A ball screw runs in a pair of angular-contact bearings, 10 × 26 × 8 mm, seated in an aluminium block. Push goes into the block's solid shoulder. This part holds the bearings in when the screw pulls, with up to 3,250 N.

Datum: the bearings' free end face. Beyond it the block has an M28 × 1 thread, and the space ends 13.5 mm out, at a rubber buffer 5 mm thick. At the end of its stroke the screw's nut, 24 mm across, reaches through the buffer to 11 mm from the datum, and further as the buffer gives. The outer ring's face runs from 21.2 to 26 mm in diameter. Inside that are the seal and the inner ring, which turns and must not be touched.

The screw passes through the middle, and goes in after this part has been tightened. It has a collar 14 mm across and 4 mm high on the datum, then a 12 mm thread. It turns at 3,600 rpm. There are six in a machine, 72 a year.

Only the outer ring may be pressed, and a rotating collar must pass through the middle, so this is a threaded ring with a raised nose. It is turned from C45 and blackened.

The nose runs from 22 to 25.6 mm in diameter. At 3,250 N it presses with 24 MPa. Inside it the face is recessed 1 mm, clear of seal and inner ring.

A 16 mm hexagon is broached right through. It is both the passage for the 14 mm collar, with 1 mm of clearance each side, and the grip for the key. No spanner holes are needed in a place that can be reached only from the end. Between its corners and the thread's root about 4 mm of steel remain.

The ring is 7 mm long, so it stays 6.5 mm short of the buffer and 4 mm short of the nut. The buffer would have to be squeezed by four fifths before the two met. Both ends of the thread are chamfered. Since the load reverses, the ring is tightened to 15 N m with thread lock.

The model, in build123d:

```python
"""Bearing retainer. Its nose presses the outer rings only."""

from build123d import *

RETAINER_D = 28
RETAINER_L = 7
RETAINER_HEX = 16
RETAINER_NOSE_D = 25.6
RETAINER_RECESS_D = 22


def half_section(points):
    """The section of a turned piece, from diameters and heights."""
    with BuildSketch(Plane.XZ) as section:
        Polygon(*[(d / 2, z) for d, z in points], align=None)
    return section.sketch


with BuildPart() as retainer:
    revolve(half_section([(RETAINER_RECESS_D, 0), (RETAINER_NOSE_D, 0), (RETAINER_NOSE_D, 0.8), (RETAINER_D - 1.4, 0.8), (RETAINER_D, 1.5), (RETAINER_D, RETAINER_L - 0.7),
                          (RETAINER_D - 1.4, RETAINER_L), (0, RETAINER_L), (0, 1), (RETAINER_RECESS_D, 1)]), Axis.Z)
    with BuildSketch():
        RegularPolygon(RETAINER_HEX / 2, 6, major_radius=False)
    extrude(amount=RETAINER_L, mode=Mode.SUBTRACT)

result = retainer.part
```
